- Covers the switch box on a welding robot's crash sensor, and lets the switch's lead in.
- Datum: the middle of the box's rim, which measures 51 mm along the sensor by 58 mm across, with 2 mm corners.
- Four M3 x 40 cap screws at 21 mm along and 24 mm across either way. They go through lid and box into the sensor's housing; their threads there start 27 mm below the rim and are 9 mm deep.
- Cable gland M12 x 1.5 with a 7 mm thread, for a 6 mm lead, at 5 mm along toward the robot and 19 mm to one side. The box is open beneath it.
- The lead is tugged as the torch gives way in a crash.
- Spatter and shaking.
- 400 a year.

The gland decides the thickness. A lid of 8 mm takes all 7 mm of its thread, nearly five turns, so it needs no nut inside and nothing reaches down among the wires. A thin sheet lid would need that nut, and would flex when the lead is tugged.

I mill it from 6061-T6 and anodise it black. The outline follows the box, 51 x 58 mm with 2 mm corners.

The screw heads sit in counterbores 6 mm wide and 3 mm deep, flush with the top, where spatter can't build up round them. That leaves 5 mm under each head. With 27 mm of box, a 40 mm screw then reaches 8 mm into the 9 mm thread. The holes are 3.4 mm. A 0.8 mm chamfer breaks the outer edge.

The part in FreeCAD (millimetres):

```python
"""Box lid, drawn where it sits on the sensor.

Z runs along the sensor's axis toward the robot, and X points up out of the box.
The middle of the box's rim lies at X 64, Y 0, Z 34; the gland is on the -Y side.
"""

import FreeCAD as App
import Part
from FreeCAD import Vector

GAP = 0.1  # play left at each end of the box
HOUSING_END = 60
SWITCH_SETTING = 0.4  # the box slides this far each way under its screws, to set the switch
BOX_SEAT = 37
BOX_Z = 8
BOX_W = 58
BOX_H = 27
LID_T = 8
LID_CHAMFER = 0.8
BOX_SCREW_Y = 24
BOX_SCREW_Z = (13, 55)
GLAND_AT = (-19, 39)
BOX_START, BOX_END = BOX_Z + SWITCH_SETTING + GAP, HOUSING_END - SWITCH_SETTING - GAP  # the box's two ends, with room to slide on the sensor's housing
BOX_SCREWS = [(side * BOX_SCREW_Y, z) for side in (1, -1) for z in BOX_SCREW_Z]

RIM = BOX_SEAT + BOX_H
TOP = RIM + LID_T
UP = Vector(1, 0, 0)

lid = Part.makeBox(LID_T, BOX_W, BOX_END - BOX_START, Vector(RIM, -BOX_W / 2, BOX_START))
lid = lid.makeFillet(2, [e for e in lid.Edges if e.BoundBox.XLength > LID_T / 2])
lid = lid.makeChamfer(LID_CHAMFER, [e for e in lid.Edges if e.CenterOfMass.x > TOP - 0.001])

holes = []
# screw holes
for y, z in BOX_SCREWS:
    holes.append(Part.makeCylinder(3.4 / 2, LID_T + 2, Vector(RIM - 1, y, z), UP))
    holes.append(Part.makeCylinder(6 / 2, 3 + 1, Vector(TOP - 3, y, z), UP))  # counterbore
# gland thread, 12 x 1.5, tapped right through
holes.append(Part.makeCylinder(12 / 2, LID_T + 2, Vector(RIM - 1, *GLAND_AT), UP))

result = lid.cut(holes).removeSplitter()
Part.show(result)
```
